This ring is the fixed half of a drive module's swivel, bolted under a guided vehicle. Measure down from the vehicle's face and out from the swivel axis.
- Vehicle: six M6 screws from above on a 130 mm circle, and a 5 mm pin on that circle midway between two of them.
- Balls: 28 of 7 mm on a 101 mm circle, 12 mm down, loaded both ways. The inner ring's land is 100 mm across.
- Two seal lips rub on a 105 mm bore, 5 to 7 and 17 to 19 mm down.
- An encoder pinion, 20 teeth of module 1.5, has its axis 90 mm out and lies 11 to 18 mm down.
- A stop pin with a 12 x 8 mm shank enters from below at radius 64, 60° clockwise from the locating pin seen from above.
- The turntable's plate lies 24 mm down.

Loads: 9,810 N down, 350 N m of tilt. Indoor dust, greased. 300 a year.

The ring must be a race, a gear and a flange at once, so I turn it from a rolled ring of 42CrMo4, hob it, and harden only the race. The race is then ground.

A 90 mm centre distance with 20 teeth on the pinion leaves 100 teeth here, 153 mm over the tips. They run 16 mm up from the bottom and cover the pinion's whole face. Above them a 144 mm shoulder meets the vehicle.

The groove is a pointed arch of two 3.7 mm arcs that touch each ball at 45°, so one row carries weight and tilt. The worst ball sees 9,810/28 + 4 × 350/(0.101 × 28) = 845 N vertically, about 1.2 kN along its contact. The land beside the groove is 102 mm across, 1 mm clear of the inner ring.

A height of 19 mm leaves 5 mm above the turntable for the stop pins. The M6 threads are 11 mm deep. The stop pin's hole stays blind and leaves almost 4 mm of steel behind the race.

The model, in CadQuery:

```python
"""Outer ring. z = 0 is its bottom, 19 mm below the vehicle's face, and z points up.

MOUNT_Z, OUTER_Z and RACE_Z are heights above the ground.
"""

from math import acos, cos, degrees, pi, radians, sin, sqrt, tan
import cadquery as cq

PITCH = {3: 0.5, 4: 0.7, 5: 0.8, 6: 1}
EDGE = 0.5  # lead-in chamfer
MOUNT_Z = 200
MOUNT_PCD = 130
MOUNT_D = 144
MOUNT_THREAD = 11
MOUNT_MOUTH = 7
INDEX_D, INDEX_L, INDEX_ANGLE = 5, 7, 30  # a pin of the vehicle enters here, so that the ring and its stop go on one way round only
SLEW_M, SLEW_Z, SLEW_FACE, SLEW_BACKLASH = 1.5, 100, 16, 0.1
OUTER_H, OUTER_MOUTH = 19, 105
OUTER_Z = MOUNT_Z - OUTER_H
RACE_D = 101
RACE_Z = 188
RACE_GAP = 1
RACE_LAND = 10
BALL_D = 7
RACE_ARC, RACE_PLAY, RACE_ANGLE = 3.7, 0.005, 45  # each groove is a pointed arch; the balls are picked by size for 0.01 to 0.05 of axial play
RACE_SHIFT = (RACE_ARC - BALL_D / 2 - RACE_PLAY) * cos(radians(RACE_ANGLE))
STOP_R = 64
STOP_D = 12
STOP_L = 8
STOP_RING = 330


def polar(r, angle):
    return (r * cos(radians(angle)), r * sin(radians(angle)))


def tip_d(teeth, module):
    return module * (teeth + 2)


def flank(teeth, module, backlash, root, tip, blend=0.3):
    """One flank of a 20 degree involute tooth as (radius, degrees off the tooth's middle), from the root to the tip."""
    pitch, pressure = module * teeth / 2, radians(20)
    base = pitch * cos(pressure)
    half = (module * pi / 2 - backlash) / (2 * pitch) + tan(pressure) - pressure
    start = max(base, root / 2 + blend * module)
    radii = [start + (tip / 2 - start) * (k / 4) ** 1.3 for k in range(5)]
    points = [(r, degrees(half - tan(acos(base / r)) + acos(base / r))) for r in radii]
    return [(root / 2, points[0][1] + degrees(0.7 * blend * module / pitch))] + points


def tooth_gaps(teeth, height, module, backlash):
    """All that a hob takes off a blank; the first tooth lies on +x."""
    tip = tip_d(teeth, module)
    side = flank(teeth, module, backlash, tip - 4.5 * module, tip + 0.1 * module)
    side = [(r, 180 / teeth - a) for r, a in side]
    back, end = tip / 2 + 1, side[-1][1]
    low, high = [polar(r, -a) for r, a in side], [polar(r, a) for r, a in side]
    gap = (
        cq.Workplane("XY")
        .spline(low)
        .lineTo(*polar(back, -end))
        .lineTo(*polar(back, end))
        .lineTo(*high[-1])
        .spline(high[::-1])
        .close()
        .extrude(height)
        .val()
    )
    return (
        cq.Workplane("XY")
        .polarArray(0, 180 / teeth, 360, teeth)
        .eachpoint(lambda loc: gap.moved(loc), True)
    )


def drilled(d, depth, pilot=None, pilot_depth=None):
    """A blind hole down from z = 0, with its drill's 140 degree point; a narrower drill may go on below it."""
    end, low = pilot or d, pilot_depth or depth
    steps = [(end / 2, -depth), (end / 2, -low)] if pilot else []
    point = (0, -low - end / 2 * tan(radians(20)))
    return (
        cq.Workplane("XZ")
        .polyline([(0, 0), (d / 2, 0), (d / 2, -depth)] + steps + [point])
        .close()
        .revolve(360, (0, 0, 0), (0, 1, 0))
    )


def tap_drill_depth(d, depth):
    return depth + 2.5 * PITCH[d]


def tapped(d, depth):
    return drilled(d, depth, d - PITCH[d], tap_drill_depth(d, depth))


OUTER_RACE = RACE_Z - OUTER_Z
SLEW_TIP = tip_d(SLEW_Z, SLEW_M)


def race_groove(z):
    """Two arcs that meet the ball at 45 degrees, above and below."""
    middle = RACE_D / 2 - RACE_SHIFT
    half_width = sqrt(RACE_ARC**2 - RACE_SHIFT**2)
    half_height = RACE_ARC - RACE_SHIFT
    return (
        cq.Workplane("XZ")
        .moveTo(middle - half_width, z)
        .threePointArc((middle, z + half_height), (middle + half_width, z))
        .threePointArc((middle, z - half_height), (middle - half_width, z))
        .close()
        .revolve(360, (0, 0, 0), (0, 1, 0))
    )


tip_r, mount_r = SLEW_TIP / 2, MOUNT_D / 2
mouth_r, land_r = OUTER_MOUTH / 2, (RACE_D + RACE_GAP) / 2

ring = (
    cq.Workplane("XZ")
    .moveTo(mouth_r + EDGE, 0)
    .lineTo(tip_r - EDGE, 0)
    .lineTo(tip_r, EDGE)
    .lineTo(tip_r, SLEW_FACE - 1)
    .lineTo(tip_r - 1, SLEW_FACE)
    .lineTo(mount_r + 0.5, SLEW_FACE)
    .tangentArcPoint((-0.5, 0.5))
    .lineTo(mount_r, OUTER_H - EDGE)
    .lineTo(mount_r - EDGE, OUTER_H)
    .lineTo(mouth_r + EDGE, OUTER_H)
    .lineTo(mouth_r, OUTER_H - EDGE)
    .lineTo(mouth_r, OUTER_RACE + RACE_LAND / 2)
    .lineTo(land_r, OUTER_RACE + RACE_LAND / 2)
    .lineTo(land_r, OUTER_RACE - RACE_LAND / 2)
    .lineTo(mouth_r, OUTER_RACE - RACE_LAND / 2)
    .lineTo(mouth_r, EDGE)
    .close()
    .revolve(360, (0, 0, 0), (0, 1, 0))
    .cut(race_groove(OUTER_RACE))
)

mouth = cq.Solid.makeCone(MOUNT_MOUTH / 2 - 1, MOUNT_MOUTH / 2, 1, cq.Vector(0, 0, -1))
mount_hole = tapped(6, MOUNT_THREAD).union(cq.Workplane(obj=mouth)).val()
mount_holes = (
    cq.Workplane("XY", origin=(0, 0, OUTER_H))
    .polarArray(MOUNT_PCD / 2, 0, 360, 6)
    .eachpoint(lambda loc: mount_hole.moved(loc), True)
)
index_hole = drilled(INDEX_D, INDEX_L).translate((*polar(MOUNT_PCD / 2, INDEX_ANGLE), OUTER_H))
stop_hole = (
    drilled(STOP_D, STOP_L + 1)
    .rotate((0, 0, 0), (1, 0, 0), 180)
    .translate((*polar(STOP_R, STOP_RING), 0))
)

result = (
    ring.cut(mount_holes)
    .cut(index_hole)
    .cut(stop_hole)
    .cut(tooth_gaps(SLEW_Z, SLEW_FACE, SLEW_M, SLEW_BACKLASH))
)
```
